Please design the top plate of the air duct round a robot's shoulder motor. A fan on a slanted wall blows across the motor between this plate and a floor below.

Datum: the middle of the motor's mounting face, u across, v outward along the motor.
- The motor has two M6 threads at u ±50, v 40, in pads 101 mm above its axis. Its body is 180 mm wide.
- A 2 mm end plate, 202 mm wide, stands at v 270.
- The fan wall is 2 mm thick. Its inner face runs from (−277, −43) to (−118, 169). Its lip lies under your plate, with M5 threads at (−242, −19) and (−130, 128).
- A round plate of 420 mm diameter carries the motor. It fills the space behind v 0.

The load is the fan wall's share, under 2 kg, and the motor's vibration. Oil mist; 150 a year.

All four fixing points lie in one plane, so the roof can be a flat sheet with no bends. It is laser-cut from 2 mm DC01 and powder-coated against the oil mist.

Over the motor the plate is 206 mm wide and runs from v 2 to v 278. That starts it just clear of the motor's mounting face and takes it 6 mm past the end plate, so the duct's end is covered.

On the fan's side a wing follows the slanted wall and ends flush with its outer face. Behind v 0 the wing stays outside u −215, which clears the 210 mm radius of the round plate.

Two 6.6 mm holes take the motor's screws and two 5.5 mm holes the fan wall's. That clearance takes up the error of the folded wall. The outer corners are rounded.

CAD program (CadQuery, mm):

```python
"""Shoulder duct roof: x is u, y is v, and z = 0 is its underside, 101 mm above the motor's axis."""

import math
import cadquery as cq


def polar(radius, angle):
    return radius * math.cos(math.radians(angle)), radius * math.sin(math.radians(angle))


CLEARANCE = {3: 3.4, 4: 4.5, 5: 5.5, 6: 6.6, 8: 9, 10: 11, 12: 13.5, 16: 17.5}
SHEET = 2
BEND_RADIUS = 2
MOTOR_LENGTH = 306
DUCT_BOSS = (50, 40)
FAN_WALL = 265
FAN_WALL_HOLES = (40, 225)
FAN_WALL_START, FAN_WALL_SLANT = (-277, -43), 37


def on_slant(along, inward):
    """A point of a shoulder duct's plate, measured from the start of its slanted fan wall."""
    (u, v), (du, dv) = FAN_WALL_START, polar(1, 90 - FAN_WALL_SLANT)
    return u + along * du + inward * dv, v + along * dv - inward * du


LIP_HOLE = 12 + BEND_RADIUS
SLANT_HOLES = [on_slant(s, LIP_HOLE) for s in FAN_WALL_HOLES]
BOSS_HOLES = [(j * DUCT_BOSS[0], DUCT_BOSS[1]) for j in (1, -1)]

length = MOTOR_LENGTH - 28

start = on_slant(0, -SHEET)
corner = on_slant(FAN_WALL, -SHEET)
points = [
    start,
    (-215, start[1]),
    (-215, 2),
    (103, 2),
    (103, length),
    (-103, length),
    (-103, corner[1]),
    corner,
]

result = (
    cq.Workplane("XY")
    .polyline(points)
    .close()
    .extrude(SHEET)
    .edges("|Z and (not <X)")
    .fillet(4)
    .edges("<X")  # the sharp tip of the slanted wall
    .fillet(3)
    .pushPoints(BOSS_HOLES)
    .circle(CLEARANCE[6] / 2)
    .cutBlind(SHEET)
    .pushPoints(SLANT_HOLES)
    .circle(CLEARANCE[5] / 2)
    .cutBlind(SHEET)
)
```
